A handheld transmitter needs a carrying handle at the top of its back.

Datum: midway between two sockets, on the flat back face; measure up and backward.
- The sockets are 94 mm apart and 10 mm deep, square to the back, and 4.64 mm wide at the floor. The left one is round; the right one is a slot, 1.4 mm longer along the line between them.
- An M2.5 × 6 screw comes through each socket's 2 mm floor from inside.
- The case's top edge is 8 mm up. A hump starts 6.9 mm down and stands 13.4 mm back.
- Fingers need 30 mm clear between grip and case, and 80 mm of width.
- The load is 18 N, straight up.
- It should look like bright metal and resist sweaty hands. Annual quantity: 40,000.

One bent rod gives grip and legs in a single piece. Mild steel bends easily, and chrome plating gives the bright finish and keeps sweat off the steel.

The sockets set the diameter: 4.5 mm leaves 0.14 mm at the floor. It also leaves a 1 mm wall round an M2.5 thread tapped into each end, where the screws reach 4 mm in.

The grip's centre lies 30.5 mm up and 27 mm back, about 35 mm clear of the case's rounded edge. Between the legs are 89.5 mm. The bends have an 8 mm radius on the centreline. With the knee 14 mm from the leg's end, that leaves 10 mm straight, just what the socket needs.

Under 18 N each leg carries 9 N × 27 mm = 243 N·mm at the back face. The grip's middle sees more, at most 9 N × 47 mm = 423 N·mm. On a 4.5 mm rod that is 47 MPa, against a yield of 235 MPa. The slotted socket takes up the scatter of bending.

The model, in FreeCAD:

```python
"""Handle. x runs to the pilot's right, y up and z forward, so backward is -z; the brief's datum lies at (0, 108.5, -42)."""

import math

import FreeCAD as App
import Part
from FreeCAD import Vector

HANDLE_D, HANDLE_X, HANDLE_Y, HANDLE_FOOT, HANDLE_KNEE, HANDLE_TOP, HANDLE_BEND = 4.5, 47, 108.5, -32, -46, (139, -69), 8
HANDLE_THREAD, HANDLE_CORE = 5.5, 2.05  # M2.5


TAP_ROOM, DRILL_POINT = 1.1, 0.3  # how far the tap drill goes past the thread, and its point as a share of its size


def blind_thread(d, core, depth):
    """A tapped hole upward from z = 0."""
    thread = Part.makeCylinder(d / 2, depth)
    drill = Part.makeCylinder(core / 2, TAP_ROOM, Vector(0, 0, depth))
    point = Part.makeCone(core / 2, 0, DRILL_POINT * core, Vector(0, 0, depth + TAP_ROOM))
    return thread.multiFuse([drill, point])


def bent_wire(corners, d, radius):
    """Wire along straight runs, with a bend at each corner."""
    corners = [Vector(*c) for c in corners]
    edges = []
    start = corners[0]
    for before, corner, after in zip(corners, corners[1:], corners[2:]):
        a = (corner - before).normalize()
        b = (after - corner).normalize()
        half = a.getAngle(b) / 2
        setback = radius * math.tan(half)
        inward = (b - a).normalize()
        bend_start = corner - a * setback
        bend_middle = corner + inward * (radius / math.cos(half) - radius)
        bend_end = corner + b * setback
        edges.append(Part.makeLine(start, bend_start))
        edges.append(Part.Arc(bend_start, bend_middle, bend_end).toShape())
        start = bend_end
    edges.append(Part.makeLine(start, corners[-1]))
    profile = Part.Wire(Part.makeCircle(d / 2, corners[0], corners[1] - corners[0]))
    return Part.Wire(edges).makePipeShell([profile], True, False)


LEFT, RIGHT = -1, 1
SIDES = (LEFT, RIGHT)
HANDLE_CORNERS = [(side * HANDLE_X, y, z) for side in SIDES for y, z in ((HANDLE_Y, HANDLE_FOOT), (HANDLE_Y, HANDLE_KNEE), HANDLE_TOP)[::-side]]

handle = bent_wire(HANDLE_CORNERS, HANDLE_D, HANDLE_BEND)
for side in SIDES:
    hole = blind_thread(2.5, HANDLE_CORE, HANDLE_THREAD)
    hole.Placement = App.Placement(Vector(side * HANDLE_X, HANDLE_Y, HANDLE_FOOT), App.Rotation(Vector(1, 0, 0), 180))
    handle = handle.cut(hole)

result = handle
Part.show(result)
```
